A sensor at the tip of each stacker fork has a 4 mm lead that must run back to the carriage. The fork is an upside-down channel with a support leg and wheels working inside it, so a hanging lead would be caught.

Please design a guard for the lead. Distances are from the carriage plate's front face, forward. The sensor's rear end is at 1,027 mm, 84 mm in from the fork's side wall and 46 mm above the floor; the lead needs some free length there and again at the plate, where it turns upward. Up to 570 mm the only free space is a slot 8.6 mm wide between the fork's side wall and a stiffening bar. Further forward the wheel frame's pin ends come within 16 mm of the side wall. Beyond its free length at the sensor, keep the lead at least 60 mm above the floor; the fork's top sheet starts at 83.7 mm, and the side wall bends into it from 72.7 mm up.

The fork is welded steel and is painted afterwards. It sees dust and splinters, and no load. Two per truck, 600 a year.

The slot decides the size. A steel tube of 7.94 mm outside fits the 8.6 mm between side wall and bar with 0.7 to spare, and its 1 mm wall leaves 5.9 mm inside, enough to draw a 4 mm lead through.

It is sawn from S235 tube, which can be tacked to the fork's side wall before painting. Clips would need holes in a loaded wall, and a plastic conduit can't be welded on.

The length is 915 mm, from 20 mm ahead of the carriage plate to 935 mm. The tube's middle is 68 mm above the floor: the lead lies no lower than 65 mm in it, and the tube's top, at 72 mm, stays under the wall's bend. About 90 mm along the fork is left behind the sensor. There the lead also crosses 80 mm to the tube and rises 22 mm, so at least 124 mm of it is free, and the sensor can be changed. Lying against the side wall, the tube passes the wheel frame's pin ends with 8 mm of room. It has no holes or bends, so a lead can be pulled through from either end. Left sharp, the sawn ends would chafe the lead where it bends away, so their inner edges are broken by 0.5 mm before the tube is welded in.

CAD program (build123d, mm):

```python
"""Lead tube. Keeps the tip sensor's lead up in the fork, between its side and the stiffener.

Drawn along z from its forward end. LEAD_TUBE_X holds the truck's x values: 0 is 118 behind the carriage plate's front face, and forward is minus.
"""

import math
from build123d import *

LEAD_IN = 0.5
LEAD_TUBE_D = 0.3125 * IN
LEAD_TUBE_WALL = 1
LEAD_TUBE_X = (-1053, -138)


def revolved(profile, at=Plane.XY, mode=Mode.ADD):
    """The outline [(radius, height), ...] turned about the z axis of the plane."""
    with BuildSketch(Plane(at.origin, x_dir=at.x_dir, z_dir=-at.y_dir)) as section:
        Polygon(*profile, align=None)
    revolve(section.sketch, Axis(at.origin, at.z_dir), mode=mode)


d_in = LEAD_TUBE_D - 2 * LEAD_TUBE_WALL
d_out = LEAD_TUBE_D
length = LEAD_TUBE_X[1] - LEAD_TUBE_X[0]
broken = d_in  # the lead bends away over the inner edges

with BuildPart() as ring:
    revolved([(d_in / 2, 0), (d_out / 2, 0), (d_out / 2, length), (d_in / 2, length)])
    if broken:
        chamfer([e for e in ring.edges().filter_by(GeomType.CIRCLE) if math.isclose(2 * e.radius, broken)], LEAD_IN)

result = ring.part
```
